- Water reaches a pool robot's propeller from all round; this part lets it through, keeps fingers out and guides it past the blades.
- Datum: robot's middle, along the shaft.
- Seat: the motor cap's flange at 76, with six 2.9 mm screws on a 41 mm radius, shared with the cap.
- Propeller: 67 mm across, from 120 to 134.
- Outlet bore: starts at 122, radius 37.6 mm, narrowing to 37.35 at 146. The guard must enter it without touching.
- No gap over 8 mm.
- Flow about 14 m³/h; the open area must exceed that of the propeller's passage.
- Chlorinated water.
- 40,000 a year, two per robot.

I make cage and duct in one ABS moulding, so that the duct is centred by the same screws as the motor cap. The mould's cavity slides over the core between the bars, which needs no side slides.

Twenty-four bars run from a 2.5 mm foot ring to the duct. At 15 degrees' pitch and 2.6 mm or more in width they leave about 7 mm at the duct, and less toward the foot. The openings add up to roughly 24 x 6.7 x 33.5 = 5,400 mm², against 3,760 mm² in the duct.

The duct runs from 112 to 140, past both ends of the propeller. Its inside clears the blade tips by a little over 1 mm, to limit leakage round them. Its outside keeps about 0.36 mm from the outlet's bore, so little water slips back there.

CAD program (CadQuery, mm):

```python
"""Propeller guard."""

import math
import cadquery as cq

WALL = 2.5
RIB_DRAFT = 0.6
CLEAR = {2.9: 3.2, 3.5: 3.8, 4.2: 4.5}
CAPSULE_END = 72
LUG_CIRCLE = 41
LUG_R = 3.4
LUGS = 6
CAP_T = 4
DUCT_START, DUCT_END, BARS = 112, 140, 24
PROP_R = 33.5


def tan(angle):
    return math.tan(math.radians(angle))


def turned(*points):
    """A section (r, z) turned about Z."""
    return cq.Workplane("XZ").polyline(points).close().revolve(360, (0, 0, 0), (0, 1, 0))


def guard_core():
    """The room inside the guard's bars."""
    return turned((0, CAPSULE_END), (37.8, CAPSULE_END), (37.35, DUCT_START), (0, DUCT_START))


def make_propeller_guard():
    foot = CAPSULE_END + CAP_T
    height = DUCT_START + 7 - foot
    grow = height * tan(RIB_DRAFT)
    bars = (
        cq.Workplane("XY", origin=(0, 0, foot))
        .polarArray((36 + 39.5) / 2, 180 / BARS, 360, BARS)
        .rect(39.5 - 36 + 2 * grow, 2 * 1.3 + 2 * grow)
        .extrude(height, taper=RIB_DRAFT)
    )
    ring = (
        cq.Workplane("XY", origin=(0, 0, foot))
        .circle(40)
        .extrude(WALL)
        .polarArray(LUG_CIRCLE, 0, 360, LUGS)
        .circle(LUG_R)
        .extrude(WALL)
        .polarArray(LUG_CIRCLE, 0, 360, LUGS)
        .circle(CLEAR[2.9] / 2)
        .cutBlind(WALL)
    )
    duct = turned(
        (PROP_R + 2.2, DUCT_START),
        (37.35, DUCT_START),
        (37.05, DUCT_END - 0.6),
        (36.5, DUCT_END),
        (PROP_R + 1, DUCT_END),
        (PROP_R + 1.3, DUCT_START + 1.5),
    )
    return ring.union(bars).cut(guard_core()).union(duct)


result = make_propeller_guard()
```
